On a spraying drone's landing gear a cross brace ties two legs together, so that they don't spread on landing. These pieces make the joint, two to each end of the brace.

- Leg: 30 mm tube along y. Brace: 20 mm tube along x, starting 16 mm from the leg's axis. The axes cross at right angles.
- Both tubes have 5.5 mm holes along z: the leg at the crossing, the brace 42 mm from it.
- Pull along the brace: about 350 N.
- The tubes are powder coated, and the coat must not be cut through.
- Stubble, mud, fertiliser.
- One shape for all places; 1,600 a year.

Two identical half shells close on the tubes from both sides. The shape is symmetrical about the brace's axis, so one mould serves both halves and both ends.

I mould it in PA6-GF30, which doesn't corrode and is kinder to the coat than metal. Walls are 2.8 mm round both tubes. The saddle covers 34 mm of the leg, and the arm reaches 56 mm along the brace, beyond its bolt.

Each half stops 0.5 mm short of the middle plane. The 1 mm gap lets the bolts pinch the tubes before the halves touch.

The bores are 30.4 and 20.4 mm, to leave room for the coat: 0.1 mm of it makes the tubes 30.2 and 20.2 mm. In bores of 30 and 20 mm, like the bare tubes, the halves' edges would touch first and scrape the coat as the bolts draw them in. When pinched, the halves still have a gap of 0.8 mm.

M5 bolts pass through the holes in the tubes, so the 350 N doesn't rely on friction. On the brace's 1.5 mm wall that is 350/(2 x 1.5 x 5) = 23 MPa. Tapered bosses 12 mm across give the heads and nuts a flat seat. Nothing is undercut from the parting plane, so the mould needs no slides. The three flat ends of each half are up to 17.5 mm high, and square to that plane they would drag on the mould. So they lean inward by 1 degree, which is 0.3 mm at the most.

CAD program (build123d, mm):

```python
"""Brace clamp."""

from build123d import *

CLEAR = {2.5: 2.9, 3: 3.4, 4: 4.5, 5: 5.5, 6: 6.6, 8: 8.4}  # clearance holes
LEG_D = 30
BRACE_D = 20
LEG_FIT, BRACE_FIT = 30.4, 20.4  # the bores have room for the tubes' powder coat, which takes 0.2 off TEE_WALL
TEE_WALL, TEE_GAP, TEE_LEG, TEE_REACH, TEE_BOLT, TEE_BOSS = 3, 1, 17, 56, 42, 12
TEE_DRAFT = 1  # degrees that the flat ends lean inward
ABOVE = (Align.CENTER, Align.CENTER, Align.MIN)
CUT = Mode.SUBTRACT


def rods(d, starts, way, length, mode=Mode.ADD):
    """Cylinders from each start along a direction."""
    with Locations(*[Plane(origin=p, z_dir=way) for p in starts]):
        return Cylinder(d / 2, length, align=ABOVE, mode=mode)


def holes(d, starts, way, depth):
    return rods(d, starts, way, depth, CUT)


X, Y, Z = Vector(1, 0, 0), Vector(0, 1, 0), Vector(0, 0, 1)
ORIGIN = Vector(0, 0, 0)


def cones(d0, d1, spots, z0, z1, mode=Mode.ADD):
    """Upright cones, d0 across at z0 and d1 at z1."""
    with Locations(*[(x, y, z0) for x, y in spots]):
        return Cone(d0 / 2, d1 / 2, z1 - z0, align=ABOVE, mode=mode)


TEE_SEATS = ((0, LEG_D / 2 + 4), (TEE_BOLT, BRACE_D / 2 + 4))  # bolts: x, height of the boss


def tee_room():
    """The two tubes as a brace clamp sees them, with room for their coat."""
    with BuildPart() as room:
        rods(LEG_FIT, [(0, -TEE_LEG - 2, 0)], Y, 2 * TEE_LEG + 4)
        rods(BRACE_FIT, [ORIGIN], X, TEE_REACH + 2)
    return room.part


room = tee_room()
with BuildPart() as shell:
    rods(LEG_D + 2 * TEE_WALL, [(0, -TEE_LEG - 1, 0)], Y, 2 * TEE_LEG + 2)  # both are trimmed to length below
    rods(BRACE_D + 2 * TEE_WALL, [ORIGIN], X, TEE_REACH + 1)
    for x, top in TEE_SEATS:
        cones(TEE_BOSS + 0.8, TEE_BOSS, [(x, 0)], 0, top)
    add(room, mode=CUT)
    with BuildSketch(Plane.XY.offset(TEE_GAP / 2)):  # keeps one half, and gives its flat ends their draft
        with Locations((TEE_REACH, 0)):
            Rectangle(80, 2 * TEE_LEG, align=(Align.MAX, Align.CENTER))
    extrude(amount=30, taper=TEE_DRAFT, mode=Mode.INTERSECT)
    holes(CLEAR[5], [(x, 0, 0) for x, _ in TEE_SEATS], Z, 30)

result = shell.part
```
